Water can seep through the lid of a dispensing pump. An inner roof must keep it off the circuit board, and also tie the top of the case to the pump head.

- Datums: the head's rear face, the centre plane, and heights from the underside.
- Head: M3 threads 34 mm out, 123.5 mm high.
- Rear panel: inner face 124 mm back, with M3 screws 22 mm out at the same height that need threads. A foam seal needs a 2.5 mm gap here. The panel's vents reach up to 116.2 mm.
- Board: reaches 32 mm out, top face 89.6 mm high.
- Case: slides on from behind. Its sides are 41 mm out, and the lid's tabs hang down to 133 mm.
- Load: a 30 N hand pull backwards on the case, taken wholly by the roof.
- Water and 70 % ethanol, 0 to 40 °C.
- 300 a year, with no money for tooling.

A single folded sheet can be both roof and tie. It is 1.5 mm 5052, laser-cut and bent, so it needs no special die.

- **Top:** 78 mm wide, with its upper face at 132.5 mm, so the lid's tabs pass 0.5 mm above it.
- **Side lips:** 100 mm long and 9 mm deep. Their outer faces are 39 mm out, 7 mm beyond the board's edge, so drops fall beside it. The case sides clear them by 2 mm.
- **End flanges:** 15 mm deep, ending 1.3 mm above the vents. The front one has 3.4 mm holes for the head's screws. The rear one has 4.2 mm holes for clinched M3 standoffs, which reach the panel and set the 2.5 mm foam gap.
- **Strength:** the pull acts 8.25 mm below the sheet's middle. At the lips' bend reliefs the top is 71 mm wide, so it bends at 30 × 8.25 / (71 × 1.5² / 6) = 9 MPa, which is low for this alloy.

The part in OpenSCAD (millimetres):

```openscad
// Drip roof.
// Upside down, as it is folded: z = 0 is the upper face, 132.5 mm above the underside,
// and z points down. y = 0 lies 48.5 mm in front of the head's rear face.
// It ties the top of the case to the head, and sheds what drips through the lid
// beside the board.

$fn = 96;
eps = 0.01;

LENGTH = 174;
HEAD_BACK = 48.5;
SHEET = 1.5;
BEND_R = 1.5;
FOLD = SHEET + BEND_R;
CASE_BACK = LENGTH - SHEET;
TAB_XS = [-22, 22];
TAB_RELIEF = 1.2;
FLANGE_H = 15;
FLANGE_HOLE_H = 9;
ROOF_X = 39;
ROOF_LIP_L = 100;
ROOF_LIP_H = 9;
ROOF_SCREW_X = 34;
ROOF_NUT_L = 4;
ROOF_BACK = CASE_BACK + SHEET - ROOF_NUT_L;
CLINCH_D = 4.2;
BOTH = [-1, 1];

// Flanges: root, heading, width, height, and holes as [place along it, diameter].
ends = [
    [[0, HEAD_BACK + FOLD], -90, 2 * ROOF_X, FLANGE_H, [for (s = BOTH) [s * ROOF_SCREW_X, 3.4]]],
    [[0, ROOF_BACK - FOLD], 90, 2 * ROOF_X, FLANGE_H, [for (x = TAB_XS) [x, CLINCH_D]]]
];
lips = [
    for (s = BOTH)
        [[s * (ROOF_X - FOLD), (HEAD_BACK + ROOF_BACK) / 2], 90 - s * 90, ROOF_LIP_L, ROOF_LIP_H, []]
];
flanges = concat(ends, lips);

// A rectangle between two pairs of limits.
module span(xs, ys) {
    translate([xs[0], ys[0]])
        square([xs[1] - xs[0], ys[1] - ys[0]]);
}

// A flange folded up from a sheet that ends at x = 0.
module flange(width, height, holes) {
    difference() {
        rotate([90, 0, 0])
            linear_extrude(width, center = true) {
                intersection() {
                    translate([0, FOLD])
                        difference() {
                            circle(FOLD);
                            circle(BEND_R);
                        }
                    square(FOLD);
                }
                span([BEND_R, FOLD], [FOLD, height]);
                // root, lapped into the sheet
                span([-eps, eps], [0, SHEET]);
            }
        for (hole = holes)
            translate([BEND_R - eps, hole[0], FLANGE_HOLE_H])
                rotate([0, 90, 0])
                    cylinder(d = hole[1], h = SHEET + 2 * eps);
    }
}

// The room that a flange takes from the flat, with a relief at each end of its bend.
module notch(width) {
    span([0, 2 * FOLD], [-width / 2 - TAB_RELIEF, width / 2 + TAB_RELIEF]);
    for (s = BOTH)
        scale([1, s])
            span([-0.5, FOLD], [width / 2, width / 2 + TAB_RELIEF]);
}

// A flat across the case, notched and relieved for its flanges.
module notched() {
    difference() {
        span([-ROOF_X, ROOF_X], [HEAD_BACK, ROOF_BACK]);
        for (f = flanges)
            translate(f[0])
                rotate(f[1])
                    notch(f[2]);
    }
}

module drip_roof() {
    linear_extrude(SHEET)
        notched();
    for (f = flanges)
        translate([f[0][0], f[0][1], 0])
            rotate([0, 0, f[1]])
                flange(f[2], f[3], f[4]);
}

drip_roof();
```
